A tie rod steers each leg of a patrol rover, and something has to hold the rod's ball joint beside the leg. Take the ball's centre as datum. The ball's collar is 20 mm high and stands upright on a level seat 10 mm below the centre, held by an M8 × 30 screw from above. At the seat's height the leg's flat side, a 4 mm aluminium plate, is 32.5 mm away, and it leans over toward the ball by 14.5° from upright.

When a wheel runs straight into a kerb the rod pushes or pulls with 3.3 kN, 12° off the line from ball to leg. The joint is out in the weather. With one on each leg, that's 120 a year.

The rod works almost straight toward the leg, so a short level bar is enough. The force acts above it, though. With 12 mm of thickness the ball's centre is 16 mm over the bar's middle, and 3.3 kN bends it with 53 N m. On a 30 × 12 mm section that is 73 MPa; direct load and the sideways part bring it to about 95 at the weld, where 6061 still holds some 115.

The same 12 mm gives the screw its thread: 20 mm of the M8 × 30 pass the ball's collar and 10 mm engage. The hole is tapped right through, so it drains and needs no nut.

It is 6061-T6 flat bar, which welds to the leg. One end is sawn at 14.5° to lie flat on the leaning plate, so the weld runs round a close joint; the other is square, 13 mm past the screw. Only the hole has to be placed with care.

CAD program (OpenSCAD, mm):

```openscad
// Steering lug.

$fn = 96;

KINGPIN_TILT = 15;
LEAN_DIP = 45;  // slope of the lean axis, about which the wheel leans; it sets which way the leg points
LEG_W = 54;
STEER_BALL = [105, 14, -56];  // along the leg, up the kingpin, outward; at this height the rod takes out the steer that leaning gives
STEER_LUG = [30, 12];
STEER_LUG_NOSE = 13;
BALL_W = 20;
LEG_YAW = atan(sin(KINGPIN_TILT) * tan(LEAN_DIP));  // lays the lean axis in the leg's plane

LEG_OUT_Z = cos(LEG_YAW) * sin(KINGPIN_TILT);  // rise of the leg's outward normal
STEER_MITRE = asin(LEG_OUT_Z);
STEER_LUG_OUT = STEER_BALL[2] - (BALL_W / 2 + STEER_LUG[1] / 2) * LEG_OUT_Z;  // the lug's origin, outward from the leg's middle
STEER_LUG_L = (-LEG_W / 2 - STEER_LUG_OUT) / cos(STEER_MITRE);
eps = 0.1;

// Level, with its end sawn to lie on the leg's leaning side. The origin is on the screw's axis at the bar's mid-thickness, 16 under the ball's centre; x runs to the leg, z up.
module steering_lug() {
    half = STEER_LUG[1] / 2;
    slant = half * tan(STEER_MITRE);
    difference() {
        rotate([90, 0, 0])
            linear_extrude(height = STEER_LUG[0], center = true)
                polygon([
                    [-STEER_LUG_NOSE, -half],
                    [STEER_LUG_L + slant, -half],
                    [STEER_LUG_L - slant, half],
                    [-STEER_LUG_NOSE, half]
                ]);
        cylinder(d = 8, h = STEER_LUG[1] + 2 * eps, center = true);
    }
}

steering_lug();
```
